A pipette user must feel where dispensing ends and blow-out begins. A sprung collar makes that step: the button's stem lands on it, then pushes it down to a hard stop.

Heights are from the handle's shelf, which has a 9 mm hole. The collar rests against the underside of an adjusting nut at 16 mm, open to 11.7 mm across. The stem must meet it with its shoulder at 4.5 mm and stop dead 3 mm lower. That shoulder is 10.4 mm across, with an 8 mm spigot below it; above it the stem widens by 0.6° a side.

The spring on the shelf is 18.6 mm across, of 1.3 mm wire, and 13.5 mm long at rest, giving 13.7 N. Around it the handle's bore is at least 19.6 mm wide.

The thumb presses with up to 35 N, hundreds of times a shift, ungreased. Yearly need: 50,000.

Everything happens inside the spring, so the collar is a flanged cup that hangs down through it. It is injection moulded in acetal, which slides dry and stands repeated knocks.

- **Height:** 16 - 3 = 13 mm, so its foot lands on the shelf after 3 mm.
- **Floor:** 1.5 mm thick, which puts the first stop at 3 + 1.5 = 4.5 mm. The stem's shoulder is wider than the hole in the shelf, so at the hard stop the shelf backs the floor under the shoulder's outer edge. The shoulder bears on about 28 mm², or 35 / 28 = 1.2 MPa.
- **Flange:** 2.5 mm thick, leaving the spring its 13.5 mm. At 19.4 mm across it covers the spring and guides the collar in the bore.
- **Body:** 15.2 mm across at most, 0.4 mm a side inside the spring's 16 mm.
- **Holes:** 8.5 mm for the spigot; the cup is 11.4 mm across at the floor, clear of the stem.

The model, in OpenSCAD:

```openscad
// Stop collar. Its foot is at height 0, which at rest is 3 mm above the shelf.
// SHELF_Z, CAL_Z and COLLAR_Z count from the handle's lower end; the shelf's top is at 95 there.

$fn = 96;

BLOW_OUT = 3;
SHELF_Z = 92.5;
SHELF_T = 2.5;
UPPER_R = 9.8;
CAL_Z = 111;
COLLAR_Z = SHELF_Z + SHELF_T + BLOW_OUT;
COLLAR_FLOOR = 1.5;
COLLAR_FLANGE = 2.5;
SPIGOT_D = 8;
STEM_D = 11.2;

top = CAL_Z - COLLAR_Z;
hole = SPIGOT_D / 2 + 0.25;
r = STEM_D / 2 + 0.1;

function xy(p) = [p[0], p[1]];
function unit(v) = v / norm(v);

// The arc that rounds corner p, between its neighbours a and b.
function fillet(a, p, b, radius) =
    let (u = unit(a - p),
         v = unit(b - p),
         half = acos(u * v) / 2,
         centre = p + unit(u + v) * radius / sin(half),
         from = p + u * radius / tan(half) - centre,
         start = atan2(from[1], from[0]),
         sweep = -sign(cross(u, v)) * (180 - 2 * half),
         steps = ceil($fn / 4))
    [for (i = [0:steps])
        let (angle = start + sweep * i / steps)
        centre + radius * [cos(angle), sin(angle)]];

// A profile to be revolved, of corners [radius, height] or [radius, height, fillet].
module half_section(points) {
    n = len(points);
    polygon([for (i = [0:n - 1])
        let (p = points[i])
        each len(p) == 3
            ? fillet(xy(points[(i + n - 1) % n]), xy(p), xy(points[(i + 1) % n]), p[2])
            : [p]]);
}

module collar() {
    rotate_extrude()
        half_section([
            [hole, 0],
            [r + 1.6, 0],
            [r + 1.9, top - COLLAR_FLANGE, 0.4],
            [UPPER_R - 0.1, top - COLLAR_FLANGE],
            [UPPER_R - 0.1, top],
            [r + 0.3, top],
            [r, COLLAR_FLOOR, 0.3],
            [hole, COLLAR_FLOOR]
        ]);
}

collar();
```
